One bare circuit board is to carry every control of a toy transmitter; we need its shape and holes. Datum: the centre of the round well that sinks into the housing, sticks toward +y.

The well is 32.6 mm in outer radius at its foot, which ends only 0.1 mm above the board's top face. Below it the battery bay, 53 mm along x and 36 mm along y, centred on the datum, rises into the board's plane. The housing is about 132 x 93 mm outside, from y = -43 to 50, with 2 mm walls that round in slightly toward the back; near x = 0 its front edge is only at y = -36.

On the board go stick units, 16 mm square, at (±42, 28.8), trim switches at (±48.6, -3), a power switch at (0, 40), lamps at (±10.1, 39.3), and three small keys a side between (±36, -18) and (±48, -27). Screws of 2.2 mm hold the board at (±40.5, 10) and (±56, -17). Housing screws of the same size cross it at (±53, 12) and (±35.5, -30). A post of the rear housing meets its underside at (0, 40).

Thumbs press with about 2 N. Quantity: 200,000 a year.

The controls lie on both sides of the well and behind it, so a single U-shaped board reaches them all. Two boards would need a cable and connectors between them, which costs parts and labour.

The outline follows the housing 3.5 mm inside its outer face, which clears the 2 mm wall and its inward curve. A cut of 33.6 mm radius leaves 1 mm round the well's foot and over 1.5 mm at the corners of the battery bay. Behind the well a strip at least 10 mm wide remains, enough for the power switch and both lamps. In front, the well and the housing's edge would leave only two thin horns that carry nothing and snap easily; a cut 58 mm wide removes them.

Eight holes of 2.5 mm pass the 2.2 mm screws. Those near the trim switches and keys support the board where thumbs press; under the power switch the housing's post does so. I use FR4, etched and routed, 1.6 mm thick: here stiffness matters more than a few grams.

The part in build123d (millimetres):

```python
"""Transmitter board."""

import math
from build123d import *

CASE = [(30.3, -36, 25), (69, -55.4, 17.2), (58.2, 47, 15), (32.5, 47, 14), (22.9, 41.2, 1.5), (17.8, 46.3, 11), (6, 48.3, 10), (0, 50.3, 12)]
WELL_WALL = 1.4
WELL_R = 31.2
TX_BOARD_T = 1.6
TX_BOARD_INSET = 3.5
CASE_SCREWS, BOARD_SCREWS = [(53, 12), (35.5, -30)], [(40.5, 10), (56, -17)]
TX_CLEAR = 2.5


def outline(corners, inset=0, z=0):
    """A face through corners (x, y, radius), given anticlockwise, with every side moved in by inset."""
    points, rounds = [Vector(x, y, z) for x, y, _ in corners], []
    for k, (_, _, radius) in enumerate(corners):
        come, go = (points[k] - points[k - 1]).normalized(), (points[(k + 1) % len(points)] - points[k]).normalized()
        turn = math.atan2(come.cross(go).Z, come.dot(go))
        inward = Vector(0, 0, 1).cross(come + go).normalized()
        corner, side = points[k] + inward * inset / math.cos(turn / 2), math.copysign(1, turn)
        radius = max(radius - side * inset, 0.1) if radius else 0
        reach = radius * math.tan(abs(turn) / 2)
        rounds.append((corner - come * reach, corner + inward * side * radius * (1 / math.cos(turn / 2) - 1), corner + go * reach))
    edges = []
    for before, (start, middle, end) in zip(rounds[-1:] + rounds, rounds):
        edges.append(Edge.make_line(before[2], start))
        if start != end:
            edges.append(Edge.make_three_point_arc(start, middle, end))
    return Face(Wire(edges))


def both(*places):
    """Each place on the right, and its twin on the left."""
    return [(side * x, y) for x, y in places for side in (1, -1)]


def flipped(corners):
    return [(-x, y, r) for x, y, r in corners[::-1]]


OUTLINE = CASE + flipped(CASE[:-1])

with BuildPart() as board:
    with BuildSketch() as plan:
        add(outline(OUTLINE, TX_BOARD_INSET))
        Circle(WELL_R + WELL_WALL + 1, mode=Mode.SUBTRACT)
        Rectangle(58, 90, align=(Align.CENTER, Align.MAX), mode=Mode.SUBTRACT)
        with Locations(*both(*CASE_SCREWS, *BOARD_SCREWS)):
            Circle(TX_CLEAR / 2, mode=Mode.SUBTRACT)
    extrude(amount=TX_BOARD_T)

result = board.part
```
